Two identical rods cross a breaker mechanism between steel frames whose inner faces are 66 mm apart. Each frame is 3.04 mm thick and has an 8 mm hole for each rod. One rod is the pivot of a latch, a prop and several light levers, with bores of 10.0 to 10.2 mm; the other is the stop that latch and prop strike as they reset. The worst load is about 2.5 kN at mid-span on the pivot, during a short circuit. A spring coil passes 3.5 mm outside the left frame. The rods also have to keep the frames from closing in. Life is 10,000 operations, greased once, and 6,000 rods are needed a year.

A rod with a shoulder at each end does both jobs: it carries the levers and spaces the frames.

- The middle is 9.97 mm in diameter and 66 mm long, which suits the levers' bores and stands between the frames.
- The ends are 7.97 mm, enter the frame holes and stop 0.1 mm inside the outer faces. Nothing can touch the spring coil, and the shoulders hold the rod without clips.
- At mid-span 2500 × 66 / 4 = 41 Nm. The section is 97 mm³, so bending reaches about 420 MPa. Mild steel would yield, and hardened 42CrMo4 does not.
- Hardness also resists wear under the latch and blows on the stop.

The rod is turned with an allowance, hardened and then ground on the middle and both ends. It is symmetrical end to end, so it cannot be fitted the wrong way round.

The model, in FreeCAD:

```python
"""Latch axle."""

import FreeCAD as App
import Part
from FreeCAD import Vector

GA11 = 3.04
RUN = 0.03  # a ground pin is so far under its reamed bore
FRAME_IN = 33
FRAME_X = FRAME_IN + GA11
AXLE_D = 10


def turn(start, *steps, edge=0.3):
    """Revolves a stepped round: each step is a diameter and where it ends. Both ends are chamfered."""
    points, at = [], start
    for d, end in steps:
        points += [(d / 2, at), (d / 2, end)]
        at = end
    first, last = points[0][0], points[-1][0]
    points = [(first - edge, start), (first, start + edge), *points[1:-1], (last, at - edge), (last - edge, at)]
    corners = [Vector(r, 0, z) for r, z in [(0, start), *points, (0, at), (0, start)]]
    profile = Part.Face(Part.makePolygon(corners))
    return profile.revolve(Vector(0, 0, 0), Vector(0, 0, 1), 360)


result = turn(-FRAME_X + 0.1, (8 - RUN, -FRAME_IN), (AXLE_D - RUN, FRAME_IN), (8 - RUN, FRAME_X - 0.1))
Part.show(result)
```
